A rectangular vacuum oven circulates gas at 350 °C. Its shell is much cooler at the door, where the flange runs near 135 °C. A liner must keep the moving gas off the shell, so that the shell warms gradually. It is made as two pieces, 120 a year.
- Shell inside: 620 mm wide, 600 mm high, corner radius 10 mm.
- Depths are from the flange's sealing face. At 572 mm a ring, flush with the liner's end, joins it to the shell. This is the only fixed point.
- The door's inner pan reaches up to 29 mm deep, under vacuum, and must not be touched, hot or cold.
- Duct walls inside begin at 37 mm. They need 598.5 × 578.5 mm clear.
- These walls and 46 kg on shelves stand on the floor, right above skids 9.5 mm high that rest on the shell.
- The gap behind the liner is open at the front, so vacuum acts on both sides.

Vacuum acts on both faces, and the shelves' weight passes straight through the floor into the skids. The liner therefore carries almost nothing, and 1.21 mm sheet is enough. It is 304, like the shell it is welded to, and stands 350 °C bare.

Each half is a U, 601 mm wide and 290 mm high outside, which leaves a gap of 9.5 mm to the shell all round. Folded in one piece, a closed box would shut round the punch. Two Us need two bends each, and the same part serves as floor and as roof. Their seams lie halfway up the sides, clear of the corners. The bends have an inside radius of 3 mm.

The half is 539 mm long and begins 33 mm behind the sealing face. Fixed only at the rear, it grows 539 × 0.0058 = 3.1 mm toward the door, where 4 mm is free. Fixed at both ends, it would push against the shell or buckle.

The part in FreeCAD (millimetres):

```python
"""Liner half. A thermal sleeve: welded to the shell only at its hot rear end, it keeps the moving gas off the shell, and is free to grow at the door.
Drawn as the floor half: y runs to the rear, with the flange's sealing face at y = 98, and z = 0 is at the seams, halfway up the shell."""

import FreeCAD as App
import Part
from FreeCAD import Vector

T_DUCT = 1.21
VESSEL_W = 620
VESSEL_H = 600
LINER_GAP = 9.525
LINER_R = 3
LINER_Y = 131
LINER_W, LINER_H = (size - 2 * (LINER_GAP + T_DUCT) for size in (VESSEL_W, VESSEL_H))
FAN_WALL_Y = 670


def rounded_block(a, b, radius, start, end, top):
    """A block from -a to a in x and from -b to top in z, with its two lower edges along y rounded."""
    block = Part.makeBox(2 * a, end - start, b + top, Vector(-a, start, -b))
    edges = [e for e in block.Edges
             if abs(abs(e.CenterOfMass.x) - a) < 1e-4 and abs(e.CenterOfMass.z + b) < 1e-4]
    return block.makeFillet(radius, edges)


a, b = LINER_W / 2 + T_DUCT, LINER_H / 2 + T_DUCT
outside = rounded_block(a, b, LINER_R + T_DUCT, LINER_Y, FAN_WALL_Y, 0)
inside = rounded_block(a - T_DUCT, b - T_DUCT, LINER_R, LINER_Y - 1, FAN_WALL_Y + 1, 1)

result = outside.cut(inside)
Part.show(result)
```
